- Keeps coolant splash and dust out of the joint between a terminal box and the machined pad it stands on (IP54).
- Datum: the centre of the box.
- Box underside: 57.1 × 63.1 mm with rounded corners. Two round feet, 7 mm across, at (−23, −18) and (23, 18), stand on the pad and hold the joint open by 1.3 mm. The fixing screws pass through them.
- Opening in the box's floor, to be kept free: 39 × 22 mm, corner radius 7 mm, centred at (−4, 0).
- Only two screws press the joint together, and the box's floor is 3 mm thick.
- 1,500 a year.

With two screws in opposite corners, a hard gasket would bow the floor and leak at the other two. A closed-cell foam needs little force, and water doesn't soak through it. The EPDM specified for this gasket is the wrong rubber, though: coolant carries mineral oil, in which EPDM swells and softens. The sheet must be closed-cell nitrile foam (NBR/PVC) instead.

The feet fix the gap at 1.3 mm. A 2 mm sheet is then squeezed by 35 %, however hard the screws are tightened. The outline follows the box's underside, with 4.5 mm corners, and the window matches the opening in the floor. Two 7 mm holes let the feet through. The narrowest strip, outside a foot, is 2 mm wide, which still cuts cleanly. Outline, window and holes come out of the sheet in one stroke of a steel-rule die.

CAD program (build123d, mm):

```python
"""Box gasket."""

import math
from build123d import *

EDGE = 0.5  # taken off the corner radius, as the box narrows toward its underside
BOX_L, BOX_W, BOX_H, BOX_R = 58, 64, 26, 5
BOX_DRAFT = 1
POST_X = 23
WELL_Y = 18
WELLS = [(-POST_X, -WELL_Y), (POST_X, WELL_Y)]
WINDOW_X, WINDOW_L, WINDOW_W, WINDOW_R = -4, 39, 22, 7  # opening in floor and gasket
FOOT_D = 7
GASKET_T = 2  # drawn free


def window_outline():
    with BuildSketch(mode=Mode.PRIVATE) as window:
        with Locations((WINDOW_X, 0)):
            RectangleRounded(WINDOW_L, WINDOW_W, WINDOW_R)
    return window.sketch


def gasket_outline():
    less = 2 * BOX_H * math.tan(math.radians(BOX_DRAFT))
    return round(BOX_L - less, 1), round(BOX_W - less, 1), BOX_R - EDGE


with BuildPart() as gasket:
    with BuildSketch():
        RectangleRounded(*gasket_outline())
        add(window_outline(), mode=Mode.SUBTRACT)
        with Locations(*WELLS):
            Circle(FOOT_D / 2, mode=Mode.SUBTRACT)
    extrude(amount=GASKET_T)

result = gasket.part
```
